At each end of a caster hub something must stop the rollers walking out, keep the grease in and take side thrust. 400,000 a year.

Distances are from the wheel's mid-plane. The rollers reach 14.2 mm. Round them turns a steel sleeve of 23.2 mm bore, whose end is flared outward at 30 degrees to the mid-plane. The flare's inner edge is 28 mm across, at 17.8 mm.

In the middle stands a fixed steel collar, 16.4 mm outside diameter, which reaches in as far as 14.9 mm. It belongs to a fixed cover whose flat underside lies at 20.24 mm, from 9 to 14 mm radius.

The wheel turns at walking pace. Side knocks in turns reach about 300 N and pass from the sleeve to the cover through this piece. It is pushed in from the end.

I make a loose flanged ring that fills the space between sleeve and collar. Its plug, 22.9 mm across, enters the sleeve to 14.4 mm, just short of the rollers. Its back follows the flare, so side thrust has a broad seat. The flange is 29 mm across and ends at 20.0 mm, 0.24 short of the cover.

The 17.0 mm bore leaves 0.3 mm round the collar, a narrow path for grease to leak through.

In a turn the flange rubs on the cover over roughly 330 mm², so 300 N gives 0.9 MPa. Polypropylene bears that in grease, and it won't rust.

It is injection moulded and parts under the flange, so both halves of the mould pull straight and no slides are needed.

The model, in CadQuery:

```python
"""End ring. Thrust washer and roller stop; it lies loose in the sleeve's flare, under the thread guard."""

from math import cos, radians, sin, tan
import cadquery as cq

SLEEVE_D = 26
SLEEVE_WALL = 1.4
FLARE_Z = 15.6
FLARE = 1.7
CONE = 30
HUB_L, RING_D, RING_Z, RING_PLAY = 40, 29, 14.4, 0.3
BUSH_D = 15
GUARD_T = 0.76
GUARD_GRIP = 0.1
SLOPE, SLEEVE_BORE = tan(radians(CONE)), SLEEVE_D - 2 * SLEEVE_WALL
LIP_R, SLEEVE_Z = SLEEVE_D / 2 + FLARE - SLEEVE_WALL * sin(radians(CONE)), FLARE_Z + FLARE * SLOPE + SLEEVE_WALL * cos(radians(CONE))
COLLAR_R = (BUSH_D - GUARD_GRIP) / 2 + GUARD_T

r, bore = (SLEEVE_BORE - RING_PLAY) / 2, COLLAR_R + 0.3
ring = (
    cq.Workplane("XZ")
    .polyline([(bore, RING_Z), (r - 0.1, RING_Z), (r, SLEEVE_Z - (LIP_R - r) * SLOPE), (LIP_R, SLEEVE_Z),
               (RING_D / 2, SLEEVE_Z), (RING_D / 2 - 0.05, HUB_L / 2), (bore + 0.1, HUB_L / 2)])
    .close()
    .revolve(360, (0, 0, 0), (0, 1, 0))
)
# foot of the flare, then the inner and outer rims of the top face
ring = ring.edges("%CIRCLE").edges(cq.selectors.RadiusNthSelector(3)).fillet(2)
ring = ring.faces(">Z").edges(cq.selectors.RadiusNthSelector(0)).fillet(1)
ring = ring.faces(">Z").edges(cq.selectors.RadiusNthSelector(-1)).fillet(0.4)

result = ring
```
